Rain must stay out of a robot's electronics cabinet, whose front end is still open. The cabinet's floor and side walls are one 1.5 mm steel trough, 630 mm wide outside, with bends of 1.5 mm inside radius. Take the middle of the floor's underside as datum. At 314 mm the trough's sides fold inward by 16 mm and rise again as a lip to 338.5 mm. Over the last 16 mm before the open end the lip is cut away, and the fold reaches in only to 301 mm from the middle. The lid's gasket, squeezed, lies 338.5 mm up, and its centreline runs 16.75 mm inside the cabinet's outer faces; the lid's skirt hangs to 326 mm. Cables to a second cabinet pass in two grommets for 40 mm holes, 60 mm to each side and 172 mm up. A sensor cable and a spare way use grommets for 16 mm holes, 292 mm to the right, 257 and 290 mm up. Five a year.

The gasket needs a thin, level edge to press on, away from the water that runs down outside. So the wall goes up to 314 mm, folds inward by 16 mm and then rises again as a lip to 338.5 mm. The step works as a gutter. The lid's skirt ends 12 mm above it, and water has to climb the lip before it meets the gasket.

I use 1.5 mm DC01, laser-cut and folded, the same thickness as the trough, so that the seams weld evenly. The wall is 627 mm wide and stands on the floor between the side walls. Its lower corners are rounded to fit the trough's bends. At the upper corners a plain notch, from 297.5 mm outward and 310 mm upward, would clear the sides but let rain in: a gap 3.5 mm wide and 16 mm long would stay open between the two gutters, and the wall would stop 2.5 mm below the side's gutter. Both gaps would be wider than the sheet is thick. So only the lip ends at 297.5 mm, against the side's lip. The gutter runs on to 300.5 mm, and beyond it the wall rises to 312 mm. That leaves 0.5 mm to the side's gutter, beside it and below it, and the seams there are welded tight all round before the cabinet is painted.

The four cable holes are cut in the flat; the highest ends 16 mm below the fold.

The model, in CadQuery:

```python
"""Rear cabinet front.

x = 0 is its outer face, 350 mm ahead of the datum; y points left from the middle, z up from the floor's underside.
The z values in the lists of holes count from the ground, DECK_Z below the datum.
"""

import cadquery as cq

SIDES = (-1, 1)  # right, left
HULL_TOP = 370
DECK_T = 18
DECK_Z = HULL_TOP + DECK_T
GROMMET_HOLE = 40
REAR_BOX = (700, 630, 314, -178)
BOX_T = 1.5
RIM = 16
LIP_H = 24.5
SIDE_FOLD = 301  # the trough's fold reaches in to here, from the middle, over its last 16 mm
SEAM = 0.5  # gap that the weld closes
LINK_HOLES = [(-60, 560), (60, 560)]  # y, z of the cable ways between the cabinets
BLIND_PLUGS, BLIND_HOLE = [(-292, 645), (-292, 678)], 16


def block(xs, ys, zs):
    size = [abs(b - a) for a, b in (xs, ys, zs)]
    return cq.Workplane("XY").box(*size).translate((sum(xs) / 2, sum(ys) / 2, sum(zs) / 2))


openings = [(GROMMET_HOLE, LINK_HOLES), (BLIND_HOLE, BLIND_PLUGS)]

_, width, high, _ = REAR_BOX
front = [(0, BOX_T), (0, high), (-RIM, high), (-RIM, high + LIP_H)]
back = [(-BOX_T, BOX_T), (-BOX_T, high - BOX_T), (-RIM - BOX_T, high - BOX_T), (-RIM - BOX_T, high + LIP_H)]
piece = cq.Workplane("XZ").polyline(front + back[::-1]).close().extrude(width / 2 - BOX_T, both=True)
for (x, z), radius in [(back[1], BOX_T), (front[1], 2 * BOX_T), (front[2], BOX_T), (back[2], 2 * BOX_T)]:
    piece = piece.edges("|Y").edges(cq.selectors.NearestToPointSelector((x, 0, z))).fillet(radius)
piece = piece.edges("|X").edges("<Z").fillet(BOX_T)

for s in SIDES:  # the lip ends at the side's lip, the gutter at its fold, and the wall's corner clears its bend
    piece = (
        piece
        .cut(block((-2 * RIM, SEAM - RIM), (s * (width / 2 - RIM - BOX_T), s * width), (high - 2 * BOX_T, high + LIP_H)))
        .cut(block((-2 * RIM, 0), (s * (SIDE_FOLD - SEAM), s * width), (high - BOX_T - SEAM, high + LIP_H)))
        .cut(block((-2 * RIM, 0), (s * (width / 2 - BOX_T - SEAM), s * width), (high - 2 * BOX_T - SEAM, high + LIP_H)))
    )

for d, spots in openings:
    piece = piece.cut(
        cq.Workplane("YZ").pushPoints([(y, z - DECK_Z) for y, z in spots]).circle(d / 2).extrude(-BOX_T)
    )

result = piece
```
